When our rotary table tilts, its worm pushes endways with up to 9.6 kN, in either direction. This block guides the worm's shaft and passes the push to the base. We need 120 a year.

It stands in a pocket of the base, 24.1 mm wide along the shaft and 61 mm across it, with 5 mm corners. The middle 38 mm of both pocket walls is cut away for the bearings. The pocket's floor has two M6 threads, 10 mm deep, midway between these walls and 22 mm either side of the shaft. Heights are from the pocket's floor:

- Shaft axis at 14.72 mm. The journal is hardened steel, 19.96 mm in diameter.
- A ball thrust bearing, 35 mm outside, runs against each face of the block. Its ball track is about 27.5 mm in diameter.
- The base's top is at 24 mm. A cover lies on it, hollow to 34 mm height for 20 mm either side of the shaft.

The shaft turns slowly, by hand, in an oil bath.

Thrust both ways decides this block: it must fit between the pocket's walls almost without play. I mill it 24 mm wide, which leaves 0.05 mm each side, with both faces held to 0.02 mm.

It bears on each wall with two flats of 6 × 23.5 mm, so 9,600 / 282 = 34 MPa. Two M6 screws only hold it down. At about 10 kN of preload each and friction 0.15 they would resist 3 kN, and then slip.

CuSn12 lets the steel journal run straight in the reamed 20 mm bore, with 0.04 mm of play and no bush.

The shoulders are 23.5 mm high, to stay under the cover. At that height the bore, whose top is at 24.7 mm, would break out. So the middle, 30 mm wide, rises to 30 mm. That also backs the ball track, which reaches 28.5 mm. The screw heads are sunk into the shoulders.

The model, in FreeCAD:

```python
"""Thrust block."""

import math
import FreeCAD as App
import Part
from FreeCAD import Vector

DOWN = Vector(0, 0, -1)
LEFT = Vector(-1, 0, 0)


class Gearing:
    """A right-hand worm and its wheel: normal module, 20 degrees pressure angle."""

    def __init__(self, module, starts, teeth, worm_d):
        self.helix = math.asin(starts * module / worm_d)
        self.pitch = math.pi * module / math.cos(self.helix)
        self.radius = teeth * self.pitch / (2 * math.pi)
        self.centres = self.radius + worm_d / 2


TILT = Gearing(module=3, starts=1, teeth=54, worm_d=36)
BASE_H = 40
PIVOT_Z = 130
TILT_Z = PIVOT_Z - TILT.centres
TILT_JOURNAL_D = 20
THRUST_BLOCK_W = 24
BLOCK_L, BLOCK_H, BLOCK_Z, BLOCK_CORNER, BLOCK_SCREWS = 60, 30, 16, 5, (-22, 22)
BLOCK_SHOULDER = BASE_H - BLOCK_Z - 0.5
SCREW_D = 6.6
SINK_D, SINK_DEPTH = 11, 6.5

width = THRUST_BLOCK_W

foot = Part.makeBox(width, BLOCK_L, BLOCK_SHOULDER, Vector(-width / 2, -BLOCK_L / 2, 0))
corners = [e for e in foot.Edges if e.BoundBox.ZLength > BLOCK_SHOULDER / 2]
foot = foot.makeFillet(BLOCK_CORNER, corners)
block = Part.makeBox(width, BLOCK_H, BLOCK_H, Vector(-width / 2, -BLOCK_H / 2, 0))
piece = foot.fuse(block).removeSplitter()

# Screws
holes = []
for y in BLOCK_SCREWS:
    mouth = Vector(0, y, BLOCK_SHOULDER)
    holes.append(Part.makeCylinder(SCREW_D / 2, BLOCK_SHOULDER, mouth, DOWN))
    holes.append(Part.makeCylinder(SINK_D / 2, SINK_DEPTH, mouth, DOWN))

# Bearing
holes.append(Part.makeCylinder(TILT_JOURNAL_D / 2, width, Vector(width / 2, 0, TILT_Z - BLOCK_Z), LEFT))

for hole in holes:
    piece = piece.cut(hole)

result = piece.removeSplitter()
Part.show(result)
```
